We need the foot of a steel column that carries a robot's rail. Take the column's axis as zero, with x toward the line.

The foot stands on a concrete plinth reaching from x −716 to 1100 and y ±750. Four M36 studs rise 215 mm from it at x −635 and 1015, y ±610, with washers 94 mm across. On top come the 440 mm square column and its flared skirt, whose lower edge is a rectangle from x −495 to 900 and y ±540. A 20 mm rib runs out to x −612 and 1012 at y 0.

In service the column brings 40 kNm toward the line and 20 kNm along the rail. Studs may stand up to 10 mm out of place. Fitters must set the column plumb on rough concrete before grout goes under it. The hall is wet. 160 a year.

The plate spreads the column's moment to four studs and gives the fitters something to level with. It is flame cut from 50 mm S355, 1760 × 1360 mm, which stays inside the plinth all round.

One stud pulls 40 / (2 × 1.65) + 20 / (2 × 1.22) = 20 kN. At 157 mm from the skirt's corner, that bends a 200 mm wide strip with 20 000 × 157 / (200 × 50² / 6) = 38 MPa. The thickness also gives 50 mm of thread for the jack screws.

The stud holes are 64 mm, so each stud has 14 mm of room every way, and the 94 mm washers still cover them. Four M24 threads for jack screws stand at y ±500, next to the studs and outside the skirt, where a spanner reaches them. The corners are rounded to 55 mm. The plate is painted with the column.

The model, in build123d:

```python
"""Sole plate."""

import math
from typing import NamedTuple
from build123d import *

def on_z(z, x=0, y=0, way=1):
    return Plane((x, y, z), x_dir=(1, 0, 0), z_dir=(0, 0, way))


def grid(xs, ys):
    return [(x, y) for x in xs for y in ys]


def both(size, centre=0):
    return centre - size, centre + size


PITCH = {3: 0.5, 4: 0.7, 5: 0.8, 6: 1, 8: 1.25, 10: 1.5, 12: 1.75, 16: 2, 20: 2.5, 24: 3, 36: 4}  # ISO 261, coarse
CLEAR = {3: 3.4, 4: 4.5, 5: 5.5, 6: 6.6, 8: 9, 10: 11, 12: 13.5, 16: 17.5, 20: 22, 24: 26}  # ISO 273, medium
TAP_DRILL = {3: 2.5, 4: 3.3, 5: 4.2, 6: 5, 8: 6.8, 10: 8.5, 12: 10.2, 16: 14, 20: 17.5, 24: 21}
COUNTERBORE = {4: 8, 5: 10, 6: 11, 8: 14, 10: 17, 12: 20, 16: 26, 20: 33}


class Holes(NamedTuple):
    """Equal holes in one face, whose z points out of the metal."""
    face: Plane
    spots: list
    d: float
    depth: float
    kind: str = "drill"  # drill, tap or ream
    through: bool = False
    sunk: tuple = (0, 0)  # a counterbore's diameter and depth; no depth: a countersink
    fine: float = 0  # the pitch of a fine thread

    @property
    def places(self):
        return [self.face.location * Pos(*spot) for spot in self.spots]

    @property
    def pitch(self):
        return (self.fine or PITCH[self.d]) if self.kind == "tap" else 0

    @property
    def core(self):
        """The drill's diameter."""
        return TAP_DRILL[self.d] if self.kind == "tap" and not self.fine else round(self.d - self.fine - 0.2 * (self.kind == "ream"), 2)

    @property
    def drilled(self):
        """How deep the drill's full diameter goes."""
        return self.depth + (0 if self.through else {"drill": 0, "ream": 0.5, "tap": 3 * self.pitch}[self.kind])


class Bolts(NamedTuple):
    """A set of screws: thread, length, what they clamp, and where they stand."""
    m: int
    length: int
    grip: float
    spots: list
    kind: str = "Screw"

    def clear(self, face, sunk=0, depth=None):
        return Holes(face, self.spots, CLEAR[self.m], depth or self.grip + sunk, "drill", True, (COUNTERBORE[self.m], sunk) if sunk else (0, 0))

    def tapped(self, face, through=0):
        return Holes(face, self.spots, self.m, through or math.ceil(self.length - self.grip + 2 * PITCH[self.m]), "tap", bool(through))


SOLE_X, SOLE_DEPTH, SOLE, SOLE_CORNER = (-690, 1070), 1360, 50, 55
ANCHORS = grid((-635, 1015), both(610))
JACK_BOLTS = Bolts(24, 80, 30, grid((ANCHORS[0][0], ANCHORS[-1][0]), both(500)), "Jack screw")  # they level a column before its sole is grouted
CUT = Mode.SUBTRACT


def turned(profile, plane=Plane.XY, mode=Mode.ADD):
    """Revolves corners (radius, height) about the plane's z."""
    with BuildSketch(Plane(plane.origin, x_dir=plane.x_dir, z_dir=-plane.y_dir)) as section:
        Polygon(*anticlockwise(profile), align=None)
    revolve(section.sketch, Axis(plane.origin, plane.z_dir), mode=mode)


def anticlockwise(corners):
    area = sum(a[0] * b[1] - a[1] * b[0] for a, b in zip(corners, corners[1:] + corners[:1]))
    return corners if area > 0 else corners[::-1]


def panel(plane, width, height, radius, at=(0, 0)):
    with BuildSketch(plane) as outline, Locations(at):
        RectangleRounded(width, height, radius)
    return outline.sketch


def drill(*patterns):
    cuts = []
    for holes in patterns:
        r = holes.core / 2
        head, sunk = holes.sunk[0] / 2, holes.sunk[1]
        mouth = [(head, 0), (head, -sunk), (holes.d / 2, -sunk)] if sunk else [(head, 0), (holes.d / 2, holes.d / 2 - head)] if head else [(holes.d / 2, 0)]
        point = [(r, -holes.depth)] * (r < holes.d / 2) + [(r, -holes.drilled)] * (holes.drilled > holes.depth) + [(0, -holes.drilled - 0.6 * r)]
        with BuildPart(mode=Mode.PRIVATE) as tool:
            turned([(0, 0), *mouth, (holes.d / 2, -holes.depth), *([(0, -holes.depth)] if holes.through else point)])
        cuts += [place * tool.part for place in holes.places]
    if cuts:
        add(cuts, mode=CUT)


JACK_HOLES = JACK_BOLTS.tapped(on_z(SOLE), SOLE)

with BuildPart() as sole:
    extrude(panel(Plane.XY, SOLE_X[1] - SOLE_X[0], SOLE_DEPTH, SOLE_CORNER, (sum(SOLE_X) / 2, 0)), SOLE)
    drill(Holes(on_z(SOLE), ANCHORS, 64, SOLE, through=True), JACK_HOLES)

result = sole.part
```
